In a servo's gear train this is the first reduction after the motor, turning at up to 2,900 rpm and passing on 0.027 N m at stall (the motor's 0.0057 N m times 53/11, friction not counted), on a fixed 2 mm hardened pin. Heights count from the face it rests on: an 11-tooth motor pinion (module 0.3, 20°, shift +0.4) drives it from 9.6 mm away, up to 1.2 mm high, and it drives a 53-tooth wheel of the same module, shift -0.4, also 9.6 mm away, at 1.4 to 2.8 mm. Another gear on the pin rests on it at 3.2 mm, a turning hub passes over its rim at 1.4 mm, and a fixed boss stands 8.4 mm from the axis; yearly need is 100,000.

Both centre distances are 9.6 mm, so each pair has 64 teeth: a 53-tooth wheel below and an 11-tooth pinion above, 4.8:1 each time. The wheel's tips reach 8.13 mm and clear the boss by 0.27 mm. It is 1.0 mm thick, which leaves 0.4 mm under the passing hub.

A hob could not run out between the pinion and the wheel right under it, so the gear is metal injection moulded in one piece. Nothing is pressed on that could close the bore.

The pinion's teeth carry 0.027 / 0.00165 = 16 N, about 980 MPa on the flanks, so the steel is case-hardened. Eleven teeth with +0.4 shift leave 0.38 mm between tooth root and bore; ten would leave 0.23 mm. The bore is reamed to 2.03 mm and runs on the greased pin.

The part in build123d (millimetres):

```python
"""First gear."""

from math import acos, cos, pi, radians, sin, tan
from typing import NamedTuple
from build123d import *

class Gear(NamedTuple):
    module: float
    teeth: int
    shift: float
    pressure_angle: float = 20
    backlash: float = 0.02

    @property
    def tip_d(self):
        return self.module * (self.teeth + 2 + 2 * self.shift)

    @property
    def root_d(self):
        return self.module * (self.teeth - 2.5 + 2 * self.shift)


SHIFT = 0.4
FINE_PINION, FINE_WHEEL = Gear(0.3, 11, SHIFT), Gear(0.3, 53, -SHIFT, backlash=0.06)  # first two meshes
WHEEL_1_W = 1.0
GEAR_1_L = 3.2
RUNNING_BORE = 2.03
BREAK = 0.1
ON_BASE = (Align.CENTER, Align.CENTER, Align.MIN)


def polar(r, angle):
    return r * cos(angle), r * sin(angle)


def taper(d0, d1, z0, z1, at=((0, 0),), mode=Mode.ADD):
    """Upright cones or cylinders, d0 across at z0 and d1 at z1."""
    (low, d_low), (high, d_high) = sorted([(z0, d0), (z1, d1)])
    with Locations(*[(x, y, low) for x, y in at]):
        if d0 == d1:
            Cylinder(d0 / 2, high - low, align=ON_BASE, mode=mode)
        else:
            Cone(d_low / 2, d_high / 2, high - low, align=ON_BASE, mode=mode)


def bore(d, mouth_z, end_z, at=((0, 0),), draft=0.0, lead_in=0.0):
    """Holes that are d across at the end and widen toward the mouth."""
    mouth_d = d + 2 * abs(end_z - mouth_z) * tan(radians(draft))
    taper(mouth_d, d, mouth_z, end_z, at, Mode.SUBTRACT)
    if lead_in:
        inward = 1 if end_z > mouth_z else -1
        taper(mouth_d + 2 * lead_in, mouth_d - 2 * lead_in, mouth_z, mouth_z + 2 * inward * lead_in, at, Mode.SUBTRACT)


def turned(*outline):
    """A half section through (diameter, z) corners, to be revolved about z."""
    with BuildSketch(Plane.XZ) as section:
        Polygon(*[(d / 2, z) for d, z in outline], align=None)
    return section.sketch


def flank(gear, low_d, high_d, steps):
    """(radius, half angle) along an involute flank; inside the base circle it runs radially."""
    alpha = radians(gear.pressure_angle)
    pitch_d = gear.module * gear.teeth
    base_d = pitch_d * cos(alpha)
    thick = gear.module * (pi / 2 + 2 * gear.shift * tan(alpha)) - gear.backlash
    points = []
    for k in range(steps + 1):
        d = low_d + (high_d - low_d) * k / steps
        angle = acos(min(base_d / d, 1))
        points.append((d / 2, thick / pitch_d + tan(alpha) - alpha - tan(angle) + angle))
    return points


def toothed(gear):
    """A gear's outline with rounded roots, and a tooth on +x."""
    root_r, blend, pitch = gear.root_d / 2, gear.module / 3, 2 * pi / gear.teeth
    side = flank(gear, gear.root_d + 2 * blend, gear.tip_d, 5)
    heel = side[0][1] + blend / root_r
    root_fillet = [(root_r, heel), (root_r + 0.3 * blend, heel - 0.65 * blend / root_r), side[0]]
    with BuildLine() as tooth:
        for way in (-1, 1):
            ThreePointArc(*[polar(r, way * a) for r, a in root_fillet])
            Spline(*[polar(r, way * a) for r, a in side])
        ThreePointArc(*[polar(gear.tip_d / 2, way * side[-1][1]) for way in (-1, 0, 1)])
        ThreePointArc(*[polar(root_r, a) for a in (heel, pitch / 2, pitch - heel)])
    rim = Wire([edge.rotate(Axis.Z, k * 360 / gear.teeth) for k in range(gear.teeth) for edge in tooth.edges()])
    with BuildSketch() as outline:
        add(Face(rim))
    return outline.sketch


def break_tips(d, z, size):
    """Chamfers teeth that are d across, at their upper end z; a negative size chamfers a lower end."""
    reach = 2 * abs(size)
    revolve(turned((d - reach, z), (d + reach, z), (d + reach, z - 2 * size)), Axis.Z, mode=Mode.SUBTRACT)


def teeth(gear, z0, z1, turn=0.0):
    """Teeth from z0 to z1, where their tips are broken to slide into mesh."""
    with BuildPart() as rim:
        extrude(toothed(gear).moved(Location((0, 0, z0), turn)), amount=z1 - z0)
        break_tips(gear.tip_d, z1, BREAK)
    return rim.part


def first_gear_blank():
    with BuildPart() as gear:
        add(teeth(FINE_WHEEL, 0, WHEEL_1_W))
        add(teeth(FINE_PINION, WHEEL_1_W, GEAR_1_L))
    return gear.part


blank = first_gear_blank()
z0 = 0
z1 = GEAR_1_L

with BuildPart() as gear:
    add(blank)
    bore(RUNNING_BORE, z0, z1, lead_in=BREAK)
    bore(RUNNING_BORE, z1, z0, lead_in=BREAK)

result = gear.part
```
